The palm of a small robot gripper carries two fingers and the servo that moves them. Origin on the wrist axis, fingers toward -x, z up, mm.
- Wrist bracket: an upright dovetail from z = -5 to 17, 14 wide at x = -42 and 9 at x = -37.5, with 45 degree flanks and a body 14 wide behind it. It holds an M3 nut at x = -38 for a screw from below.
- Fingers: M3 pivots at x = -51.8, y = ±10; their top faces run at z = -8.0.
- Micro servo: shaft down at x = -71.45, y = 0. Case 22.8 x 12.2, its end 6.1 in front of the shaft; ears 32.3 long and 2.5 thick, holes 27.8 apart; 6.8 from the ears' upper face down to the gear cover's face.
- Payload 150 g, held 116 from the wrist.
- The gripper must come off its bracket.
- 100 a year, indoors.

Servo and fingers set the palm: a flat plate from z = -7.8 to -1. Its 6.8 thickness equals the servo's height from ears to gear cover, so the cover ends flush and the gears can sit close below. The ears drop into a pocket 2.5 deep. The fingers run 0.2 under the plate, on pivots drilled to 3.1 in one jig, because their spacing sets the mesh.

Behind the plate a block 21 wide rises to z = 17.5, with a groove 0.2 larger all round than the dovetail. The payload tips the joint with 1.47 x 0.076 = 0.11 N m, and 22 mm of engaged height takes that easily. The groove stops at a floor 2.8 thick, which sets the height. One countersunk M3 screw through the floor holds the claw.

Printed PLA suits the shape. It lies palm down with the block standing up.

CAD program (CadQuery, mm):

```python
"""Claw base. Origin on the wrist axis."""

import math
import cadquery as cq

BRACKET_TOP = (-32.5, 28.5)  # centre of the wrist bracket's rounded top, (x, z) from the wrist axis
SLIP = 0.2  # round a part in a printed pocket
M3_HOLE = 3.4
M3_PIVOT_HOLE = 3.1
LEAD_IN = 0.4
MICRO_L = 22.8
MICRO_W = 12.2
MICRO_UP = 6.8
MICRO_EARS = 32.3
MICRO_EAR_T = 2.5
MICRO_HOLES = 27.8
MICRO_NOSE = 6.1
MICRO_MID = MICRO_NOSE - MICRO_L / 2
MICRO_SCREW_PILOT = 1.6
BRACKET_W = 14
BRACKET_EYE_R = 5
BRACKET_TOP_R = 5
BRACKET_FRONT = BRACKET_TOP[0] - BRACKET_TOP_R
DOVETAIL_DEPTH = 4.5
DOVETAIL_NECK = 9
MOUNT_SCREW_X = -38
BLOCK_X, BLOCK_W, BLOCK_TOP = (-44.5, -34), 21, 17.5
PALM_UNDER, PALM_TOP, PALM_NOSE, PALM_W = -1 - MICRO_UP, -1, -83, 30
FINGER_MODULE, FINGER_TEETH = 1.25, 16
CLAW_MODULE = 0.9
DRIVE_TEETH = 10
DRIVEN_TEETH = 39
FINGER_X, FINGER_Y = -51.8, FINGER_MODULE * FINGER_TEETH / 2
CLAW_SERVO_X = FINGER_X - math.sqrt((CLAW_MODULE * (DRIVE_TEETH + DRIVEN_TEETH) / 2) ** 2 - FINGER_Y**2)


def mirrored(half):
    """The corners of an outline that is symmetric about x, from those of one half."""
    return [*half, *[(x, -y) for x, y in reversed(half)]]


def bore(d, length, lead_in=LEAD_IN):
    """Cutter for a through hole from z = 0 to length, chamfered at both mouths."""
    r = d / 2
    return (
        cq.Workplane("XZ")
        .polyline([(0, 0), (r + lead_in, 0), (r, lead_in), (r, length - lead_in), (r + lead_in, length), (0, length)])
        .close()
        .revolve(360, (0, 0, 0), (0, 1, 0))
    )


def dovetail(grow=0.0):
    """Plan of the tool mount on the bracket's front."""
    half, neck, root = BRACKET_W / 2 + grow, DOVETAIL_NECK / 2 + grow, BRACKET_FRONT - 1 + grow / 2
    return mirrored([(BRACKET_FRONT - DOVETAIL_DEPTH - grow, half), (root - half + neck, half), (root, neck), (BRACKET_FRONT, neck)])


CLAW_SERVO = cq.Plane(origin=(CLAW_SERVO_X, 0, PALM_TOP), xDir=(-1, 0, 0), normal=(0, 0, -1))
MICRO_EAR_HOLES = [(MICRO_MID + s * MICRO_HOLES / 2, 0) for s in (-1, 1)]
FINGER_PIVOTS = [(FINGER_X, s * FINGER_Y) for s in (-1, 1)]  # near, far

front, rear = BLOCK_X
palm = (
    cq.Workplane("XY", origin=(0, 0, PALM_UNDER))
    .polyline(mirrored([(PALM_NOSE, 9), (FINGER_X - 8, PALM_W / 2), (FINGER_X + 4, PALM_W / 2), (front + 0.5, BLOCK_W / 2), (rear, BLOCK_W / 2)]))
    .close()
    .extrude(BLOCK_TOP - PALM_UNDER)
)
palm = palm.edges("|Z").filter(lambda e: e.Center().x < front).fillet(5)
palm = palm.edges("|Z and >X").fillet(1)
palm = palm.faces("<Z").edges().chamfer(0.6)

# leaves the flat palm and the upright block behind it
palm = palm.cut(
    cq.Workplane("XY")
    .box(60, 2 * PALM_W, 40, centered=(False, True, False))
    .edges("|Y")
    .fillet(2.5)
    .translate((front - 60, 0, PALM_TOP))
)

# slides up the bracket's dovetail until its floor meets it
mount = cq.Workplane("XY", origin=(0, 0, -BRACKET_EYE_R)).polyline(dovetail(SLIP)).close().extrude(30)
mount = mount.union(
    cq.Workplane("XY", origin=(BRACKET_FRONT - SLIP, 0, -BRACKET_EYE_R))
    .box(10, BRACKET_W + 2 * SLIP, 30, centered=(False, True, False))
)
palm = palm.cut(mount)

palm = (
    palm.faces("<Z")
    .workplane(origin=(MOUNT_SCREW_X, 0, PALM_UNDER))
    .cskHole(M3_HOLE, 2 * 3.36, 90, depth=3)  # ISO 10642 M3
)

# window and ear pocket for a micro servo
servo = cq.Workplane(CLAW_SERVO).center(MICRO_MID, 0)
palm = palm.cut(servo.rect(MICRO_L + 2 * SLIP, MICRO_W + 2 * SLIP).extrude(MICRO_UP))
palm = palm.cut(servo.rect(MICRO_EARS + 2 * SLIP, MICRO_W + 2 * SLIP).extrude(MICRO_EAR_T))
palm = palm.cut(cq.Workplane(CLAW_SERVO).pushPoints(MICRO_EAR_HOLES).circle(MICRO_SCREW_PILOT / 2).extrude(MICRO_UP))

for x, y in FINGER_PIVOTS:
    palm = palm.cut(bore(M3_PIVOT_HOLE, PALM_TOP - PALM_UNDER).translate((x, y, PALM_UNDER)))

result = palm
```
